- Leads four capillaries and three hoses, all from above, into a waste canister, and lets its air out to a filter.
- Datum: the rim of the S60 neck on the canister's adapter, heights upward. Neck bore 46 to 48; the foot seals on the rim with 450 N.
- A nut turns around this part: hole 50.5, top at 8.3. It lifts this part with 0.3 to 1 of play.
- A split ring, 47.8 bore and 3.05 high, sits at 2.0 and brings the clamp load.
- Capillary fittings: 1/4-28, nose cone 40° included, up to 5.1 across; tubes to 3.2 pass through.
- Hose connectors: male NPT 1/8, 6.4 engaged.
- Filter: GL14, at least 8 clear. Its storage plug has an O-ring of 2 mm cord on an 8 mm floor, squeezed 15 to 25%.
- Top: M30 x 3.5 funnel, or a plug 20 long, its last 5 only 24 across, with a head 40.2 across.
- Water, alcohols, acetonitrile, dilute acid; 0 to 80 °C.
- 2,000 a year.

Eight side openings cannot drop straight into a 46 mm neck beside a 40 mm plug head. They stand square to a cone instead, 35° above level, and drain into a 24.5 mm central bore.

PTFE resists the waste and seals on the rim without a gasket. It is turned from rod. All eight ports, the vent too, lie 55° off the lathe's axis, so they are milled with the part tilted.

- **Foot:** 49.5 across after its chamfer. A 45.5 spigot below it carries liquid 9.5 mm past the rim.
- **Journal:** 50 across, with a groove for the ring 0.2 higher than the ring. The collar starts at 9.1, which gives the nut 0.8 of play.
- **Capillary ports:** a 40° seat narrows to a 3.5 passage, so nose and seat match.
- **Hose ports:** tapered 1 in 16, like the male thread.
- **Vent:** 8.5 of thread, then a cone into an 11.3 bore, which squeezes the O-ring 17.5%.
- **Top:** the M30 port ends 15.5 deep, about 1.5 from the vent thread. That is the thinnest web beside a thread.

The model, in FreeCAD:

```python
"""Manifold. Height 0 is 4.5 above the neck's rim."""

import math
import FreeCAD as App
import Part
from FreeCAD import Vector

M30 = (30, 3.5)
GL14 = (14, 2.5)
GL14_CORE = 12.3
NPT = (10.29, 0.941)
NPT_TAPER = 1 / 16
UNF = (6.35, 0.907)  # 1/4-28 UNF
NECK_BORE = 46
NUT_HOLE = 50.5
RING_D = 52.4
RING_BORE = 47.8
RING_H = 2.5
RING_CONE = 30
RING_PLAY = 0.2
TOP_Z, TOP_D, TOP_ROUND = 36.5, 40.2, 0.6
CONE_Z, CONE_D, CONE_ANGLE = 26, 42.2, 35
RIM_Z, RIM_ROUND = 9, 2
COLLAR_D, COLLAR_Z, COLLAR_TOP, COLLAR_ROUND = 52, 4.6, 7.5, 0.5
JOURNAL_D, FOOT_Z = 50, -4.5  # the nut turns on the journal, whose foot seals on the neck's rim
SPIGOT_D, SPIGOT_H = NECK_BORE - 0.5, 14
BORE_D = 24.5
FUNNEL_DEPTH = 15.5
FUNNEL_MOUTH_D = 30.2
FUNNEL_MOUTH_H = 3
PORT_Z = 18.5
VENT_AT, FITTINGS_AT, HOSES_AT = -46, (-12, 24, 60, 96), (135.5, 178.5, 221.5)  # bearings from the front
PORT_DEPTH, PORT_CHAMFER = 22, 0.2  # each mouth is countersunk to just beyond its thread
VENT_DEPTH = 8.5
VENT_SEAT_D = 11.3
VENT_CONE = 30
HOSE_THREAD_H, HOSE_DRILL = 9.5, 8.9
FITTING_DRILL, FITTING_THREAD_H = 5.5, 9
SEAT_DEPTH, SEAT_ANGLE, PASSAGE_D = 12.8, 20, 3.5
EDGE = 0.5


def slope(degrees):
    return math.tan(math.radians(degrees))


def cone_r(z):
    return CONE_D / 2 + (CONE_Z - z) * slope(CONE_ANGLE)


def port(bearing):
    """The mouth of a port on the manifold: z points out, square to the cone, and x up the slope."""
    turn = App.Placement(Vector(0, 0, 0), App.Rotation(Vector(0, 0, 1), bearing + 90))
    mouth = App.Placement(Vector(-cone_r(PORT_Z), 0, PORT_Z), App.Rotation(Vector(0, 1, 0), CONE_ANGLE - 90))
    return turn * mouth


def seat_depth(d):
    """How far below a fitting port's mouth its seat has that diameter."""
    return SEAT_DEPTH - (d - PASSAGE_D) / 2 / slope(SEAT_ANGLE)


def pipe_d(z):
    """The pipe thread's major diameter, so far outside the port's mouth."""
    return NPT[0] + z * NPT_TAPER


def thrust_z(d):
    """The height of the cone on which the nut presses the thrust ring."""
    return (RING_D - d) / 2 * slope(RING_CONE)


def vent_cone_h(d):
    """The length of the vent's cone, from the thread's core down to that diameter."""
    return (GL14_CORE - d) / 2 / slope(VENT_CONE)


RING_GROOVE_Z = thrust_z(NUT_HOLE) + RING_PLAY


def section(*points):
    """Half a section about z, from (diameter, height) corners."""
    corners = [Vector(d / 2, 0, z) for d, z in points]
    return Part.Face(Part.makePolygon(corners + corners[:1]))


def turned(*points):
    return section(*points).revolve(Vector(0, 0, 0), Vector(0, 0, 1), 360)


def ring_edges(body, *circles):
    """The circular edges at these (diameter, height) places."""
    return [e for e in body.Edges if isinstance(e.Curve, Part.Circle)
            for d, z in circles if abs(2 * e.Curve.Radius - d) + abs(e.Curve.Center.z - z) < 0.01]


def port_hole(d, *below):
    """A port from its countersunk mouth, with a thread of that diameter, down into the central bore."""
    return turned((0, 1), (d + 2 * PORT_CHAMFER + 2, 1), (d, -PORT_CHAMFER), *below, (below[-1][0], -PORT_DEPTH), (0, -PORT_DEPTH))


rim_d, funnel_z = 2 * cone_r(RIM_Z), TOP_Z - FUNNEL_DEPTH
manifold = turned((BORE_D, -SPIGOT_H), (SPIGOT_D, -SPIGOT_H), (SPIGOT_D, FOOT_Z), (JOURNAL_D, FOOT_Z), (JOURNAL_D, -RING_H), (RING_BORE, -RING_H),
                  (RING_BORE, RING_GROOVE_Z), (JOURNAL_D, RING_GROOVE_Z), (JOURNAL_D, COLLAR_Z), (COLLAR_D, COLLAR_Z), (COLLAR_D, COLLAR_TOP),
                  (rim_d, RIM_Z), (CONE_D, CONE_Z), (TOP_D, TOP_Z), (FUNNEL_MOUTH_D, TOP_Z), (FUNNEL_MOUTH_D, TOP_Z - FUNNEL_MOUTH_H),
                  (M30[0], TOP_Z - FUNNEL_MOUTH_H), (M30[0], funnel_z), (BORE_D, funnel_z))
manifold = manifold.makeFillet(RIM_ROUND, ring_edges(manifold, (rim_d, RIM_Z)))
manifold = manifold.makeFillet(COLLAR_ROUND, ring_edges(manifold, (COLLAR_D, COLLAR_Z)))
manifold = manifold.makeFillet(TOP_ROUND, ring_edges(manifold, (TOP_D, TOP_Z)))
manifold = manifold.makeChamfer(EDGE, ring_edges(manifold, (FUNNEL_MOUTH_D, TOP_Z), (SPIGOT_D, -SPIGOT_H)))
manifold = manifold.makeChamfer(EDGE / 2, ring_edges(manifold, (JOURNAL_D, FOOT_Z)))

vent = port_hole(GL14[0], (GL14[0], -VENT_DEPTH), (GL14_CORE, -VENT_DEPTH),
                 (VENT_SEAT_D, -VENT_DEPTH - vent_cone_h(VENT_SEAT_D)))
manifold = manifold.cut(vent.transformed(port(VENT_AT).toMatrix()))

hose = port_hole(NPT[0], (pipe_d(-HOSE_THREAD_H), -HOSE_THREAD_H), (HOSE_DRILL, -HOSE_THREAD_H))
for bearing in HOSES_AT:
    manifold = manifold.cut(hose.transformed(port(bearing).toMatrix()))

fitting = port_hole(UNF[0], (UNF[0], -FITTING_THREAD_H), (FITTING_DRILL, -FITTING_THREAD_H), (FITTING_DRILL, -seat_depth(FITTING_DRILL)),
                    (PASSAGE_D, -SEAT_DEPTH))
for bearing in FITTINGS_AT:
    manifold = manifold.cut(fitting.transformed(port(bearing).toMatrix()))

result = manifold.removeSplitter()
Part.show(result)
```
